This block holds the motor and the rear ends of two guide rods for a motor-driven drawer. Datum: drawer centre line on the chassis floor; x forward from the drawer's rear stop, y left, z up.

- Floor: M4 screws from below at x −6, y ±70 and ±85.
- Motor: NEMA 17, mounted from behind, axis z 54. Pilot 22 mm; M3 threads 4.5 mm deep on a 31 mm square.
- Rods: 8 mm h6, at y ±82, z 54; their rear ends lie at x −8. 
- Stop: 15 mm bush flanges on the rods land at x 0; the carriage then stands 1 mm ahead.
- Switch: rests at z 63, M2 screws at x −9.7, y −40.25 and −49.75.
- Wires pass below, within y ±60 and up to z 25.

The motor pulls the block forward with 95 N. A hand on the open drawer lifts the rods by 24 N together. Dry, 15 to 40 °C. 1,000 a year.

The drawer runs freely only if both rods and the screw are parallel, so their seats are bored in one set-up in a solid block. Milled 6061-T6 holds such bores, and 1,000 a year doesn't call for a casting tool.

The block is a bridge on two 30 mm feet, with an arch 124 mm wide and 27 mm high for the wires. The shoulders end at z 63 to seat the switch. A 52 mm wide head rises to z 77 behind which the motor fits. 

The switch's screws lie 9.7 mm behind the stop face; 12 mm of thickness leaves metal behind them. Strength isn't the limit: across 154 mm between the feet, 95 x 154 / 4 / (27.9 x 12² / 6) = 5.5 MPa at the pilot bore.

The rod bores are 7.96 mm, a press fit, and 8 mm deep with a closed end. Counterbores 5.5 mm deep sink the motor's screw heads below the stop face.

The part in CadQuery (millimetres):

```python
"""Motor block. Lies on its motor face: x is across the unit, y up.

Against the brief's datum, x here is its y, y is its z + 13, and z is its x + 12.
"""

import cadquery as cq

FOOT_H = 3
X_Z = FOOT_H
SHEET = 2
CHASSIS_Z = 8
FLOOR = CHASSIS_Z + SHEET
M3_CLEAR = 3.4
BED = X_Z + FLOOR
AXIS_Z = 67
ROD_Y = 82
ROD_D = 8
MOTOR_PITCH = 31
PILOT_D = 22
BLOCK_T, BLOCK_Y, BLOCK_TOP, HEAD_Y, SHOULDER_Z, ARCH_Y, ARCH_Z, INSIDE_R = 12, 92, 90, 26, 76, 62, 40, 8
MOTOR_FEET = (-85, -70, 70, 85)
BUSH_FLANGE = 1
MOTOR_SEAT = 8
PILOT_BORE = PILOT_D + 0.1
ROD_PRESS = ROD_D - 0.04
SWITCH_PITCH = 9.5
SWITCH_Y = -45
SWITCH_REACH = 8.7
STRIKER_PROUD = 2
SWITCH_BACK = SWITCH_REACH + STRIKER_PROUD - BUSH_FLANGE  # a switch's screws, behind the block's stop face


def mirrored(half):
    return half + [(-y, *rest) for y, *rest in reversed(half)]


MOTOR_SCREWS = [(a * MOTOR_PITCH / 2, AXIS_Z + b * MOTOR_PITCH / 2) for a in (-1, 1) for b in (-1, 1)]
MOTOR_HALF = [(ARCH_Y, ARCH_Z, INSIDE_R), (ARCH_Y, BED), (BLOCK_Y, BED), (BLOCK_Y, SHOULDER_Z, 3), (HEAD_Y, SHOULDER_Z, INSIDE_R), (HEAD_Y, BLOCK_TOP, 3)]
MOTOR_OUTLINE = mirrored(MOTOR_HALF)
M4_DEEP = 10
M2_DEEP = 4.5
HEAD_SINK = 5.5


block = cq.Workplane("XY").polyline([corner[:2] for corner in MOTOR_OUTLINE]).close().extrude(BLOCK_T)
for x, y, radius in (corner for corner in MOTOR_OUTLINE if len(corner) == 3):
    block = block.edges(cq.selectors.NearestToPointSelector((x, y, BLOCK_T / 2))).fillet(radius)

block = (
    block.faces(">Z")
    .workplane(origin=(0, 0, BLOCK_T))
    .pushPoints([(0, AXIS_Z)])
    .hole(PILOT_BORE)
    .pushPoints([(y, AXIS_Z) for y in (-ROD_Y, ROD_Y)])
    .hole(ROD_PRESS, MOTOR_SEAT)  # the rods are pressed in
    .pushPoints(MOTOR_SCREWS)
    .cboreHole(M3_CLEAR, 6, HEAD_SINK)
)
block = (
    block.copyWorkplane(cq.Workplane("XZ", origin=(0, BED, 0)))
    .pushPoints([(y, BLOCK_T / 2) for y in MOTOR_FEET])
    .hole(4, M4_DEEP)
)
block = (
    block.copyWorkplane(cq.Workplane("ZX", origin=(0, SHOULDER_Z, 0)))
    .pushPoints([(BLOCK_T - SWITCH_BACK, SWITCH_Y + side * SWITCH_PITCH / 2) for side in (-1, 1)])
    .hole(2, M2_DEEP)
)

result = block
```
